- Surrounds the fan at the rear of a motor and sends its air forwards along the motor's corners.
- Stations run rearwards from the joint between motor frame and end shield.
- End shield: Ø116 from 0 to 14, with four radial M5 threads at 8, one in the middle of each side.
- Outlet guard: 1.9 mm sheet screwed to the shield's rear face, from 14 to 15.9. Its hoops part the air's way out in each corner of the cowl into openings at most 5.5 mm wide, 17 mm ahead of the blades.
- Frame: 120 mm square over its fins, which end at −5. The cowl shouldn't stand out beyond that square.
- Fan: Ø110, blades from 33 to 55.5, at 1,350 rpm.
- A flat grille, cut to suit, closes the rear and is welded in flush. Its outer face must be at least 3 mm behind the blades.
- The cowl comes off for service of the brake inside. Indoor use; 600 a year.

The air needs a way past a round shield, so I make the cowl square, 120 mm outside with 30 mm corners. Its sides clear the shield by 0.1 mm and locate on it, while each corner leaves a passage up to 12.5 mm deep. A finger would fit through that to the blades, 31 mm in from the front edge, so the fan mustn't run without the outlet guard. The blades keep 3.1 mm from the sides.

It runs from 2 to 59.5 mm, which puts the grille's outer face 4 mm behind the blades. The front edge stays 7 mm behind the fins.

At this volume a deep-drawing tool is hard to justify. A band of 1.9 mm DC01 is laser-cut, rolled at the four corners and welded at the underside, then tumbled and painted. The screw slots are 6 mm wide and 16 mm long around the band, which takes up where the rolled corners land. The solid shield lies behind them, so they open no way to the fan.

The part in OpenSCAD (millimetres):

```openscad
// Fan cowl. z = 0 is its front edge, 2 mm behind the joint between frame and end shield, and z runs rearwards.
// COWL_FROM, COWL_END and COWL_SCREW_AT count from the motor's mounting face, 144 mm ahead of that joint.

$fn = 96;

MOTOR = 120;
COWL_FROM = 146;
COWL_END = 203.5;
COWL_CORNER = 30;
COWL_SHEET = 1.9;
COWL_SCREW_AT = 152;
COWL_SLOT = [16, 6];
COWL_SCREWS = [0, 90, 180, 270];

eps = 0.01;

// Places that look outward from the z axis.
module radial(r, angles, z) {
    for (a = angles)
        rotate([0, 0, a])
            translate([r, 0, z])
                rotate([0, 90, 0])
                    children();
}

module rounded_square(size, r) {
    offset(r = r)
        square(size - 2 * r, center = true);
}

// A slot along y, by its overall length and width.
module slot(size) {
    hull()
        for (side = [-1, 1])
            translate([0, side * (size[0] - size[1]) / 2])
                circle(d = size[1]);
}

module cowl() {
    difference() {
        linear_extrude(height = COWL_END - COWL_FROM)
            difference() {
                rounded_square(MOTOR, COWL_CORNER);
                offset(delta = -COWL_SHEET)
                    rounded_square(MOTOR, COWL_CORNER);
            }
        radial(MOTOR / 2, COWL_SCREWS, COWL_SCREW_AT - COWL_FROM)
            translate([0, 0, -COWL_SHEET - eps])
                linear_extrude(height = COWL_SHEET + 2 * eps)
                    slot(COWL_SLOT);
    }
}

cowl();
```
